A cable socket passes through the wall of a round case from outside, and its nut has to be tightened against the curved inside. The bore is 55 mm in diameter and bare aluminium. Measured inward from the bore's surface on the socket's axis, the M12 x 1 threaded body ends at 13.5 mm. The nut is 14 mm across flats and 2.5 mm thick, and a spanner must get round it. The cable's screen is earthed to the case along this path, and the cable may be pulled outward with 50 N. Design the piece that goes between nut and bore, for 600 instruments a year.

On a 55 mm bore the nut would touch only at its edges, and the curve would leave a spanner no room. A spacer with one flat face and one curved face solves both.

It is turned from 6061 to 17 mm diameter, just over the nut's 16.2 mm corners, with a 12.2 mm hole for the socket. One end is then milled to a 27.5 mm radius, to bed in the bore. It is 7 mm thick on the axis and about 5.7 mm at its lowest edges. At 7 mm in, the bore is almost 37 mm wide, so a spanner fits round the nut. Saddle and nut together take 9.5 mm of the 13.5 mm of thread.

The 50 N bears on some 53 mm² under the nut, about 0.95 MPa, and spreads over some 110 mm² at the bore, about 0.45 MPa. Both are far below what 6061 bears. The part stays bare, because a coating would break the earth path. The straight rim gives the chuck and the mill's jaws a grip.

The part in FreeCAD (millimetres):

```python
"""Socket saddle: z = 0 is the flat face under the nut, and z runs outward to the bore's surface at z = 7."""

import FreeCAD as App
import Part
from FreeCAD import Vector

CASE_BORE = 55
SOCKET_M = 12
SOCKET_HOLE_D = SOCKET_M + 0.2
SADDLE_D = 17
SADDLE_T = 7
SADDLE_CHAMFER = 0.3

# The ring starts 1 mm too tall; the case bore's curve trims its top
inside, outside, top = SOCKET_HOLE_D / 2, SADDLE_D / 2, SADDLE_T + 1
half_section = Part.Face(Part.makePolygon([
    Vector(inside, 0, 0),
    Vector(outside - SADDLE_CHAMFER, 0, 0),
    Vector(outside, 0, SADDLE_CHAMFER),
    Vector(outside, 0, top),
    Vector(inside, 0, top),
    Vector(inside, 0, 0),
]))
saddle = half_section.revolve(Vector(0, 0, 0), Vector(0, 0, 1), 360)

case = Part.makeCylinder(CASE_BORE / 2, 2 * SADDLE_D)
case.Placement = App.Placement(
    Vector(-SADDLE_D, 0, SADDLE_T - CASE_BORE / 2),
    App.Rotation(Vector(0, 1, 0), 90),
)

result = saddle.common(case)
Part.show(result)
```
